Round ears on both sides give a walking-assist robot's head a friendly outline. They have no other function, but people will touch and bump them.

- Seat: a round pocket 66.6 mm across in the head's side. Its flat floor is 135 mm from the head's middle plane and 4 mm thick.
- Fixing: from inside the head, with two 3.5 x 13 mm tapping screws, 36 mm apart across the pocket's centre.
- The head is 300 mm across. The ear must stand at least 25 mm proud of that, but end within 200 mm of the middle plane.
- Outer edge rounded to at least 5 mm; no screw or seam visible on the outside.
- Light, since it sits at the top of the robot.
- One shape for both sides, ten a year.

I make the ear a hollow cup with its open side on the pocket's floor. PA12, printed and painted, suits ten a year, and the cup needs no support inside when it is built in powder.

The cup is 66 mm across, which leaves 0.3 mm all round for paint and fit. It is 46 mm long and ends 181 mm from the middle plane, 31 mm proud of the head. The outer edge has a 7 mm radius for hands and heads. Walls are 3 mm and the end is 4 mm, thinning to 2 mm at the rounded edge, which keeps it light.

Two 9 mm pillars run from the open side up to the end wall, so the screws pull on the whole cup and not on a short stub. Each has a 2.7 mm pilot hole, 14 mm deep. A 13 mm screw loses 4 mm in the floor and bites 9 mm, so it never bottoms.

The model, in FreeCAD:

```python
"""Ear. z = 0 is its open side, on the pocket's floor, 135 mm from the head's middle plane; z points out of the head."""

import FreeCAD as App
import Part
from FreeCAD import Vector

HEAD_WALL = 3
EAR_D = 66
EAR_SEAT = 135
EAR_TIP = 181
EAR_EDGE = 7
EAR_SCREWS = 36

length = EAR_TIP - EAR_SEAT
ear = Part.makeCylinder(EAR_D / 2, length)
ear = ear.makeFillet(EAR_EDGE, [e for e in ear.Edges if abs(e.CenterOfMass.z - length) < 1e-4])
ear = ear.cut(Part.makeCylinder(EAR_D / 2 - HEAD_WALL, length - HEAD_WALL - 1))
for x in (-EAR_SCREWS / 2, EAR_SCREWS / 2):
    ear = ear.fuse(Part.makeCylinder(4.5, length - HEAD_WALL, Vector(x, 0, 0)))
    ear = ear.cut(Part.makeCylinder(1.35, 14, Vector(x, 0, 0)))

result = ear.removeSplitter()
Part.show(result)
```
